We need a housing that holds the stator of a frameless motor in line with its shaft, inside the dry tail of an underwater vehicle.

Take the bulkhead face as datum and measure forward. The bulkhead offers a recess 112 mm in diameter and 4 mm deep, with four M4 threads on a 98 mm circle, at 45° to the vertical. The stator is 76 mm in diameter and lies from 14 to 50 mm. Its end windings, 71 mm across, reach 7 mm beyond each end. The shaft's front bearing, 28 mm outside and 8 mm wide, lies from 62 to 70 mm. It must be free to move 1 mm forward, because the shaft is fixed at its other end.

Two cable bundles leave forward, 27 mm below the axis and 8 mm to each side of it. Peak torque is 5 N·m, and the stator's heat must reach the bulkhead. The surrounding bore is 136 mm, and there is 110 mm of length. Build rate: 12 a year.

The stator and front bearing must be concentric, so both bores are turned in one setting from 6061 aluminium, which also carries the heat to the bulkhead.

The stator bore is 76.08 mm, leaving 0.04 mm a side for adhesive. At 5 N·m the bond carries 132 N over 8,600 mm², about 0.015 MPa. A step at the front of the stator sets its position. Ahead of it, a 73 mm bore clears the windings by 1 mm a side.

The outside is 84 mm, a wall of about 4 mm. The flange is 111.88 mm and centres in the recess with 0.12 mm of play; four 4.5 mm holes take the screws.

The front floor is 13 mm thick. Its 28 mm pocket is 9 mm deep for the 8 mm bearing, which gives the 1 mm of float. Two 13 mm holes beside the pocket pass the cables.

CAD program (build123d, mm):

```python
"""Motor can.

z = 0 is its front end and z points aft, so the bulkhead face is at z = 75; y points up.
CAN_FLOOR and the names that end in _AT are stations: distances aft of the vehicle's nose tip.
"""

from collections import namedtuple
from functools import cache
from math import cos, radians, sin
from build123d import *

CLEAR = {3: 3.4, 4: 4.5, 5: 5.5, 8: 9, 16: 16.5}
SLIP = 0.04
Bearing = namedtuple("Bearing", "bore d width race")
B6001 = Bearing(12, 28, 8, 17.1)
BULKHEAD_AT = 1848
CAN_AT, CAN_D, CAN_FLOOR, CAN_FLANGE, CAN_FLANGE_T, CAN_PCD = 1773, 84, 1786, 112, 4, 98
CAN_HOLE, CAN_FLOAT, CAN_PLAY = 22, 1, 0.12
STATOR_D = 76
STACK_AT = 1798
WINDING_D = 71
MOTOR_LEADS, MOTOR_LEAD_HOLE = [(-8, -27), (8, -27)], 13
SHAFT_AT = CAN_FLOOR - B6001.width


def polar(r, angle):
    return r * cos(radians(angle)), r * sin(radians(angle))


def bolt_circle(pcd, count, start=0):
    return [polar(pcd / 2, start + 360 * k / count) for k in range(count)]


FLIP = Rot(0, 180, 0)
CAN_SCREWS = bolt_circle(CAN_PCD, 4, 45)


def facing(points, z, way=1):
    """Places on an end face that looks toward +z (way 1) or -z."""
    return [Pos(x, y, z) * (Rot() if way > 0 else FLIP) for x, y in points]


def half_section(*corners, arcs=None):
    """Half the section of a turned piece. A corner is (r, z) or (r, z, chamfer); arcs gives the radius from a corner to the next."""
    with BuildSketch(Plane.XZ) as section:
        with BuildLine():
            for k, (a, b) in enumerate(zip(corners, corners[1:] + corners[:1])):
                if arcs and k in arcs:
                    RadiusArc(a[:2], b[:2], arcs[k])
                else:
                    Line(a[:2], b[:2])
        make_face()
        for r, z, size in (c for c in corners if len(c) == 3):
            chamfer(section.vertices().sort_by_distance((r, z, 0))[0], size)
    return section.sketch


def turned(*corners, arcs=None):
    with BuildPart() as solid:
        revolve(half_section(*corners, arcs=arcs), Axis.Z)
    return solid.part


def sleeve(d, bore, z0, z1, edge=0):
    """A plain ring, with its edges broken if edge is given."""
    return turned(*[(r, z, edge) if edge and r else (r, z) for r, z in ((bore / 2, z0), (d / 2, z0), (d / 2, z1), (bore / 2, z1))])


@cache
def plain_hole(d, depth):
    return sleeve(d, 0, -depth, 1)


def cut(tool, *places):
    """Takes a hole or groove out of the piece that is being built, at each place."""
    with Locations(*(places or [Pos()])):
        add(tool, mode=Mode.SUBTRACT)


z = lambda s: s - CAN_AT
flange_r, seat = (CAN_FLANGE - CAN_PLAY) / 2, z(SHAFT_AT) - CAN_FLOAT  # the front bearing floats
with BuildPart() as can:
    revolve(half_section((CAN_D / 2, 0, 2), (CAN_D / 2, z(BULKHEAD_AT) - CAN_FLANGE_T), (flange_r, z(BULKHEAD_AT) - CAN_FLANGE_T), (flange_r, z(BULKHEAD_AT), 0.6),
                         (STATOR_D / 2 + SLIP, z(BULKHEAD_AT), 1), (STATOR_D / 2 + SLIP, z(STACK_AT)), (WINDING_D / 2 + 1, z(STACK_AT)),
                         (WINDING_D / 2 + 1, z(CAN_FLOOR)), (B6001.d / 2, z(CAN_FLOOR), 0.5), (B6001.d / 2, seat), (CAN_HOLE / 2, seat), (CAN_HOLE / 2, 0)), Axis.Z)
    cut(plain_hole(CLEAR[4], CAN_FLANGE_T + 1), *facing(CAN_SCREWS, z(BULKHEAD_AT)))
    cut(plain_hole(MOTOR_LEAD_HOLE, z(CAN_FLOOR) + 1), *facing(MOTOR_LEADS, 0, -1))

result = can.part
```
